A belt in the lower rear of a pod sheller runs beside a flat upright plate and has to be shut in against fingers and hose water. The plate is there; we need the removable cover.

Heights and distances are from the lower pulley's axis. That pulley is 116 mm in diameter. The upper one, 54 mm, sits 327 mm higher and 9 mm forward, and slides 12 mm up or down to tighten the belt. Pulleys and shaft ends reach 24.3 mm out from the plate. The plate itself runs from 65.4 mm below the axis to 372.6 mm above it, and from 67 mm forward to 65 mm behind.

Two posts with M6 threads stand inside the belt loop, 1 mm forward, at heights of 83.6 and 223.6 mm. They end 28.8 mm from the plate. A frame rail's face is 65 mm behind the axis. We make 300 machines a year, each with one cover.

A shallow tray, screwed to the two posts, covers both pulleys. It measures 128 × 438 mm outside, set by the lower pulley's width and by the upper pulley at the top of its slide, where 5 mm remains. At the back there is little room: the wall clears the pulley by about 4 mm and the rail by 2.

The floor of the tray rests on the posts' ends, 4.5 mm clear of the pulleys. Its four walls make it 29.5 mm deep overall, which stops them 0.5 mm short of the plate. The screws then pull up on the posts and not on the rim, and the slot is too narrow for a finger and sheds most of the spray.

It is 1.21 mm stainless 304, laser-cut with two 6.6 mm holes, folded on four sides and welded at the corners. At 300 a year a drawing tool would not pay.

The part in FreeCAD (millimetres):

```python
"""Box cover. Shuts the shaker belt in

The origin is the middle of the tray's outer face, 153.6 above the lower pulley's axis and 1 forward of it.
Y runs along the tray's height, and Z in towards the plate.
"""

import FreeCAD as App
import Part
from FreeCAD import Vector

SHEET, BEND_R = 1.21, 1.21
M6_CLEAR = 6.6
BOX_W = 128
BOX_H = 438
STANDOFF_L = 30
STANDOFF_SPAN = 140


def flange(length, height, over=0):
    """A bend with its flange, centred on an edge along X and standing out towards +Y."""
    axis_z = SHEET + BEND_R
    leaf = Part.makeBox(length + 2 * over, SHEET, height, Vector(-length / 2 - over, BEND_R, axis_z))
    section = Part.Face(Part.makePolygon([
        Vector(-length / 2, 0, 0),
        Vector(length / 2, 0, 0),
        Vector(length / 2, 0, SHEET),
        Vector(-length / 2, 0, SHEET),
        Vector(-length / 2, 0, 0),
    ]))
    bend = section.revolve(Vector(0, 0, axis_z), Vector(1, 0, 0), 90)
    return bend.fuse(leaf)


fold = SHEET + BEND_R
x, y = BOX_W / 2 - fold, BOX_H / 2 - fold
cover = Part.makeBox(2 * x, 2 * y, SHEET, Vector(-x, -y, 0))
for hole_y in (-STANDOFF_SPAN / 2, STANDOFF_SPAN / 2):
    cover = cover.cut(Part.makeCylinder(M6_CLEAR / 2, SHEET, Vector(0, hole_y, 0)))

for angle, length, out in [(0, 2 * x, y), (90, 2 * y, x), (180, 2 * x, y), (270, 2 * y, x)]:
    side = flange(length, STANDOFF_L - fold - 0.5, over=1).translated(Vector(0, out, 0))
    cover = cover.fuse(side.rotated(Vector(0, 0, 0), Vector(0, 0, 1), angle))

result = cover.removeSplitter()
Part.show(result)
```
